Each driven wheel of a 79 kg robot sits on a swinging arm. This part hangs the arm under the floor plate. Datum: the plate's underside, above the wheel axle and the arm's mid-plane; Y rearward, Z up.

- Arm: 28 mm wide, 31 mm over its bush flanges. It turns on a 12 mm pin at Y −116, Z −42.
- Its travel, 5 degrees up and 8 down, is limited by an 8 mm pin at Y −73.6, Z −30.2, which passes a wider hole in the arm, lined with 3 mm of rubber to 18 mm inside.
- The arm's top edge lies 13 mm below the plate at rest.
- The plate has four 6.6 mm holes at X ±21.7, Y −106 and −62.
- Worst load, with the whole robot on two wheels and a shock factor of 2: 775 N at the tyre, 70 mm outboard of the arm. This puts 1.5 kN on the stop pin and 0.9 kN on the pivot.
- Floor dust and splashes.
- Quantity: 300 a year.

Twist governs here, more than weight. The tyre's 775 N acts 70 mm outboard, which is 54 N m across the pivot pin. Two cheeks with centres 43.4 mm apart take that as 1.25 kN each. With half the pivot load added, a 12 mm pin in a 12 mm cheek presses with about 12 MPa, low for 6061.

I mill the part from one block. The profile and both pin bores are cut in one set-up, so the bores are parallel and correctly spaced; the gap follows. It is 31.4 mm wide, leaving 0.4 mm of side play for the flanged arm.

The roof between the cheeks is only 5 mm thick. At full upward swing the arm comes within about 2.3 mm of it. That is before the stop's rubber gives: under the 1.5 kN, a squeeze of 1.5 mm closes the gap. The arm then knocks on the roof's rear edge with about 1 kN at most, which the roof passes straight up to the floor plate. The four M6 threads run 12 mm deep into the cheeks, where the metal is. A lobe reaches 12 mm below the pivot's centre, and behind it the cheeks are cut shorter. Anodising guards against splashes.

CAD program (CadQuery, mm):

```python
"""Clevis. Hangs under the floor plate; its origin is over the arm's middle, on the axle's y."""

import math
import cadquery as cq


def polar(radius, degrees, centre=(0, 0)):
    return centre[0] + radius * math.cos(math.radians(degrees)), centre[1] + radius * math.sin(math.radians(degrees))


FLOOR_Z = 90
WHEEL_R = 70
ARM_W = 28
PIVOT = (-116, -22)                       # y and z from the axle
ARM_SWING = (-8, 5)                       # 16 of droop keep the wheels down at the foot of a 10 degree ramp
STOP_PIN = polar(44, 17 + sum(ARM_SWING) / 2, PIVOT)
BUSH_FLANGE, CHEEK_T, CLEVIS_Y, CLEVIS_H, CLEVIS_ROOF = 1.5, 12, (-128, -52), 44, 5
CLEVIS_GAP = ARM_W + 2 * BUSH_FLANGE + 0.4
CLEVIS_W = CLEVIS_GAP + 2 * CHEEK_T
CLEVIS_SCREWS = [(s * (CLEVIS_GAP + CHEEK_T) / 2, y) for s in (1, -1) for y in (-106, -62)]

PITCH = {3: 0.5, 4: 0.7, 5: 0.8, 6: 1, 8: 1.25}
LEAD_IN = 0.5


def seat(body, point, d):
    """A fitting bore with its lead-in."""
    side = cq.Workplane("YZ", origin=(CLEVIS_W / 2, 0, 0))
    return body.copyWorkplane(side).pushPoints([point]).cskHole(d, d + 2 * LEAD_IN, 90)


def tap(body, points, m, depth):
    """A blind thread, drilled three pitches deeper."""
    top = cq.Workplane("XY")
    return body.copyWorkplane(top).pushPoints(points).cboreHole(m - PITCH[m], m, depth, depth + 3 * PITCH[m])


pins = [(y, WHEEL_R + z - FLOOR_Z) for y, z in (PIVOT, STOP_PIN)]
(front, back), lobe = CLEVIS_Y, pins[0][1] - 12

outline = [(front, 0), (front, lobe), (front + 16, lobe), (front + 30, -CLEVIS_H), (back, -CLEVIS_H), (back, 0)]
clevis = cq.Workplane("YZ").polyline(outline).close().extrude(CLEVIS_W / 2, both=True)
for (y, z), radius in zip(outline[1:5], (11, 12, 12, 8)):
    clevis = clevis.edges(cq.selectors.NearestToPointSelector((0, y, z))).fillet(radius)

gap = (
    cq.Workplane("XY")
    .box(CLEVIS_GAP, back - front, -CLEVIS_ROOF - lobe, centered=(True, False, False))
    .translate((0, front, lobe))
)
clevis = clevis.cut(gap)
clevis = seat(clevis, pins[0], 12)
clevis = seat(clevis, pins[1], 8)
clevis = tap(clevis, CLEVIS_SCREWS, 6, 12)

result = clevis
```
